This rod is the running track for two grooved rollers of a linear stage. It lies in a 6 mm groove in the side of an aluminium base 200 mm long, held along its whole length. Measure from the middle of that length.

The rollers have a groove of 3.05 mm radius. Each puts up to 133 N on the rod sideways and 180 N up or down, for a million strokes.

End plates bear on the base's end faces at ±100 mm, and the rod must never hold them off. It must locate the rear plate, which has a reamed 4 mm hole, 8 mm deep, on one rod's axis and a level slot 4 mm high on the other's. The front plate has a 4.5 mm hole there, 3.5 mm deep, and is located by other means.

The air is dry and the track gets a little oil. Each stage has two, so 3,000 a year.

A roller touches the rod on a narrow line for a million strokes, so the surface has to be hard. Hardened and ground 6 mm shafting comes ready to size, and only its ends need work: it is cut and a pin is turned on each end.

The full diameter is 199.6 mm long. That leaves it 0.2 mm below the base's faces at each end when centred, so the plates seat on the base.

Each pin is 3.97 mm in diameter, which slips into the reamed 4 mm hole with 0.03 mm of play and sets the plate from the track itself. It is 3 mm long and reaches 2.8 mm past the base. That is enough to locate, and 0.7 mm short of the front hole's floor. In the 4.5 mm hole the same pin leaves the front plate free to shift. Both ends are alike, so the rod cannot go in the wrong way round. The outer edges have 0.3 mm chamfers.

CAD program (FreeCAD, mm):

```python
"""Guide rod."""

import FreeCAD as App
import Part
from FreeCAD import Vector

STROKE = 100  # the unit; 600 gives the type SFU1204-600MM, in which only base, rods and screw are longer
EDGE = 0.3  # break on small edges
BASE_L = STROKE + 100
ROD_D = 6
ROD_L = BASE_L - 0.4  # the plates bear on the base, not on the rods
DOWEL_HOLE = 4
ROD_PIN, ROD_PIN_L = DOWEL_HOLE - 0.03, 3  # a dowel turned on each end

pin = Part.makeCylinder(ROD_PIN / 2, ROD_L + 2 * ROD_PIN_L, Vector(0, 0, -ROD_L / 2 - ROD_PIN_L))
pin = pin.makeChamfer(EDGE, [e for e in pin.Edges if isinstance(e.Curve, Part.Circle)])
rod = Part.makeCylinder(ROD_D / 2, ROD_L, Vector(0, 0, -ROD_L / 2))
rod = rod.makeChamfer(EDGE, [e for e in rod.Edges if isinstance(e.Curve, Part.Circle)])

result = rod.fuse(pin).removeSplitter()
Part.show(result)
```
